To open a robot's electronics bay, a technician lifts a front panel about 26 mm and takes it out. This part gives the fingers a hold.

1. The panel is 4 mm ABS. It has an opening 106 mm wide and 22 mm high, with a flat foot, round shoulders and a slightly crowned top.
2. The part fills that opening from behind and closes it, so that no finger reaches the electronics.
3. The electronics' cables run 36 mm behind the panel's face. A 3 mm lead between the panel's own sensors crosses 20 mm behind the face, 28 mm below the opening.
4. The panel weighs a little over 1 kg; allow 50 N upward if it sticks.
5. It should look like part of the painted panel, and dirt must wipe out of it.
6. We need 20 a year, without a mould.

The pull is upward, so the fingers need a roof to press against. The scoop is 20 mm deep under the crown, and its floor slopes out to nothing at the foot. There is no ledge at the bottom to hold dirt, and a cloth runs straight out.

Behind the panel a block of 114 x 30 mm laps the opening by 4 mm all round for the glue. That is some 1,400 mm² of bond, so 50 N is about 0.04 MPa. In front, a thin rim fills the panel's thickness with 0.2 mm of gap and ends flush.

The back wall is 2 mm thick, which puts the rearmost face 22 mm behind the panel's, 14 mm clear of the electronics' cables. The sensors' lead passes 22 mm below the block.

The sloping scoop inside an arch would be slow to mill and too few are wanted for a mould, so it is printed in PA12 powder, then filled and painted in the panel's colour.

CAD program (FreeCAD, mm):

```python
"""Grip cup. Fills the panel's arch; the scoop runs out at the foot and deepens upward."""

import math

import FreeCAD as App
import Part
from FreeCAD import Vector

SKIN = 4  # ABS sheet of all covers
GRIP_W = 106
GRIP_H = 22
GRIP_DEPTH = 20


def grip_arch(inset=0):
    """The finger recess: a flat foot, round shoulders and a slight crown."""
    half, high = GRIP_W / 2 - inset, GRIP_H - inset
    radius, angle = 4 * GRIP_W, math.radians(4)
    foot = Vector(half, inset, 0)
    crown = Vector(radius * math.sin(angle), high - radius * (1 - math.cos(angle)), 0)

    # The shoulder leaves the crown tangentially and ends at the foot
    inward = Vector(-math.sin(angle), -math.cos(angle), 0)
    chord = foot - crown
    shoulder_r = chord.dot(chord) / (2 * inward.dot(chord))
    center = crown + inward * shoulder_r
    middle = (crown + foot) * 0.5 - center
    middle.normalize()
    shoulder = center + middle * shoulder_r

    def mirrored(p):
        return Vector(-p.x, p.y, p.z)

    edges = [
        Part.LineSegment(mirrored(foot), foot).toShape(),
        Part.Arc(foot, shoulder, crown).toShape(),
        Part.Arc(crown, Vector(0, high, 0), mirrored(crown)).toShape(),
        Part.Arc(mirrored(crown), mirrored(shoulder), mirrored(foot)).toShape(),
    ]
    return Part.Face(Part.Wire(edges))


height = GRIP_DEPTH + 2 - SKIN
cup = Part.makeBox(GRIP_W + 8, GRIP_H + 8, height, Vector(-GRIP_W / 2 - 4, -4, -GRIP_DEPTH - 2))
cup = cup.makeFillet(3, [e for e in cup.Edges if abs(e.BoundBox.ZLength - height) < 0.01])
cup = cup.fuse(grip_arch(0.2).extrude(Vector(0, 0, -SKIN))).removeSplitter()

scoop = grip_arch(1.4).extrude(Vector(0, 0, -GRIP_DEPTH))
points = [(1, 0), (GRIP_H, 0), (GRIP_H, -GRIP_DEPTH), (0.7 * GRIP_H, -GRIP_DEPTH)]
profile = Part.makePolygon([Vector(-GRIP_W, y, z) for y, z in [*points, points[0]]])
scoop = scoop.common(Part.Face(profile).extrude(Vector(2 * GRIP_W, 0, 0)))

result = cup.cut(scoop).removeSplitter()
Part.show(result)
```
